We need 40,000 a year of the screw on which each jaw of a pair of pliers hangs. It crosses a fork with two cheeks 1.5 mm thick and 8.2 mm apart. The first cheek has a 5 mm hole, the second a 4.1 mm hole. Between them sits the jaw, 8 mm thick with a 5 mm hole, which must swing 20° freely however tight the screw is. A thin M4 nut, about 2 mm high, goes on outside the second cheek. The jaw loads the screw with up to 2,360 N, shared by the two cheeks. Owners take it out with a screwdriver and a spanner to change worn parts, and it is handled with sweaty hands.

Full tightening and a free jaw call for a shoulder. It is 4.9 mm in diameter and 9.8 mm long, 0.1 mm more than the first cheek and the gap together, so the nut clamps only the second cheek and the head stays just clear of the first.

Thread alone would bear badly in that second cheek, so a plain land of 4.05 mm runs 0.6 mm into it. The M4 thread starts inside the cheek and lets the nut seat. Half the load on the land gives 1,180 / 12.9 = 92 MPa in shear, and bending in the shoulder is about 290 MPa. Bolt steel 23MnB4, hardened to class 10.9, carries both with margin. The screw is cold headed, thread rolled, zinc plated and baked. The 6.5 mm domed head has a 1 mm slot for a 0.8 mm blade.

The part in FreeCAD (millimetres):

```python
"""Pivot screw."""

import math

import FreeCAD as App
import Part
from FreeCAD import Vector

PLAY, FIT = 0.1, 0.05  # running play round the shoulder, on each side of the jaw and under the head; the closer fit of the land in its cheek
JAW_W = 8
SHEET = 1.5
CHEEK = JAW_W / 2 + PLAY + SHEET  # middle plane of the fork to the outside of a cheek
SCREW_HOLE = 5
SCREW_HEAD = (6.5, 2, 2.7)
SCREW_TIP = (3.5, 0.1, 1.2)
SCREW_SHOULDER = 2 * CHEEK - SHEET + PLAY  # the nut clamps one cheek on it, so the jaw stays free; it undoes to change worn parts
SPIGOT_HOLE, SPIGOT_L = 4.1, 0.6  # a plain land carries that cheek, and the thread runs out inside it, clear of the nut
THREAD_D = 4
THREAD_L = 3.2
SCREW_L = SCREW_SHOULDER + SPIGOT_L + THREAD_L
DRIVE_W, DRIVE_DEPTH = 1, 1.2  # for an ISO 2380 blade of 0.8 x 5.5


def dome(diameter, rim, height):
    """A round head that stands on z = 0."""
    half_angle = math.atan2(height - rim, diameter / 2)
    radius = diameter / 2 / math.sin(2 * half_angle)
    middle = Vector(radius * math.sin(half_angle), 0, height - radius * (1 - math.cos(half_angle)))
    top = Vector(0, 0, height)
    edge = Vector(diameter / 2, 0, rim)
    sides = Part.makePolygon([top, Vector(0, 0, 0), Vector(diameter / 2, 0, 0), edge])
    arc = Part.Arc(edge, middle, top).toShape()
    profile = Part.Face(Part.Wire(sides.Edges + [arc]))
    return profile.revolve(Vector(0, 0, 0), Vector(0, 0, 1), 360)


diameter, _, height = SCREW_HEAD
drive = Part.makeBox(
    2 * diameter, DRIVE_W, DRIVE_DEPTH,
    Vector(-diameter, -DRIVE_W / 2, height - DRIVE_DEPTH),
)
tip = dome(*SCREW_TIP).rotated(Vector(0, 0, 0), Vector(1, 0, 0), 180).translated(Vector(0, 0, -SCREW_L))

shoulder = Part.makeCylinder((SCREW_HOLE - PLAY) / 2, SCREW_SHOULDER, Vector(0, 0, -SCREW_SHOULDER))
spigot = Part.makeCylinder((SPIGOT_HOLE - FIT) / 2, SPIGOT_L, Vector(0, 0, -SCREW_SHOULDER - SPIGOT_L))
thread = Part.makeCylinder(THREAD_D / 2, THREAD_L, Vector(0, 0, -SCREW_L))

screw = dome(*SCREW_HEAD).cut(drive).multiFuse([shoulder, spigot, thread, tip]).removeSplitter()

result = screw
Part.show(result)
```
